Two equal flanges close the ends of a hand-wound cable drum and roll on the reel stand's rollers. Datum: the drum's axis; x and y in the flange's plane.

- Rollers: tread 76 mm across, centres 288 mm from the axis, 32 mm between their rims.
- Drum core: a pipe 280 mm outside, wall 5.5. It must be centred.
- Four M8 tie rods on a 115 mm radius, at 45 degrees to x.
- Slip ring: a 19.6 mm spigot, 18 long, on the axis, and three 3 mm wood screws on a 26 mm radius, at 90, 210 and 330 degrees.
- Cable anchors inside the core: M8 bolts at 108/0, for a fairlead 64 mm across that turns the 7 mm cable, and at -105/-23.5, for the wire grip that holds it; the grip's eye lies 12 mm off the cable's line.
- Cable is wound to a diameter of 380 mm.
- Hands must reach the cable joint inside the core.
- Drum about 18 kg; wet with sea water. 24 a year.

The rollers fix the diameter: 2 x (288 - 38) = 500 mm. Birch plywood, 18 mm thick, is stiff at that size, holds wood screws and can be routed; varnish keeps the water out. The flange stands 60 mm above the full winding.

A ring groove, 5 mm deep, centres the core. It has 1.7 mm to spare on each side of the pipe's wall, because large pipes are seldom quite round. The groove and the outline are cut from the same side.

Two slots of 110 x 70 mm, centred 82 mm above and below the axis, let a hand in. They end 13 mm short of the groove and stay over 20 mm from the tie rods' holes.

The slip ring's spigot fits a 20 mm hole, with 2 mm pilots for its screws. Both flanges get every hole, so there is only one piece to make.

CAD program (CadQuery, mm):

```python
"""Drum flange."""

import cadquery as cq

TETHER_D = 7
GRIP_OFFSET = 12
DRUM_D = 500
DRUM_THICK = 18
CORE_D = 280
CORE_WALL = 5.5
CORE_SUNK = 5
ROD_R = 115
FAIRLEAD_D = 64
ANCHOR_X = -105
ANCHOR_BORE = 8.2
HAND_HOLE = (110, 70)
HAND_HOLE_R = 82
SLIP_SCREW_R = 26
CLEARANCE = {2.5: 2.9, 3: 3.4, 4: 4.5, 5: 5.5, 8: 9}

FAIRLEAD_X, FAIRLEAD_R = (CORE_D - FAIRLEAD_D) / 2, (FAIRLEAD_D + TETHER_D) / 2  # the fairlead's rim lies flush with the core's outside
ANCHOR_SPOTS = [(FAIRLEAD_X, 0), (ANCHOR_X, GRIP_OFFSET - FAIRLEAD_R)]
CORE_GROOVE = (CORE_D / 2 + 1.7, CORE_D / 2 - CORE_WALL - 1.7)

groove = cq.Workplane("XY").circle(CORE_GROOVE[0]).circle(CORE_GROOVE[1]).extrude(CORE_SUNK)
hand_holes = (
    cq.Workplane("XY")
    .pushPoints([(0, -HAND_HOLE_R), (0, HAND_HOLE_R)])
    .slot2D(*HAND_HOLE)  # hands reach the grip and the slip ring's joint through these
    .extrude(DRUM_THICK)
)

flange = (
    cq.Workplane("XY")
    .circle(DRUM_D / 2)
    .extrude(DRUM_THICK)
    .cut(groove)
    .cut(hand_holes)
    .faces(">Z")
    .workplane(origin=(0, 0, DRUM_THICK))
    .hole(20)
    .polarArray(ROD_R, 45, 360, 4)
    .hole(CLEARANCE[8])
    .pushPoints(ANCHOR_SPOTS)
    .hole(ANCHOR_BORE)
    .polarArray(SLIP_SCREW_R, 90, 360, 3)
    .hole(2)
)

result = flange
```
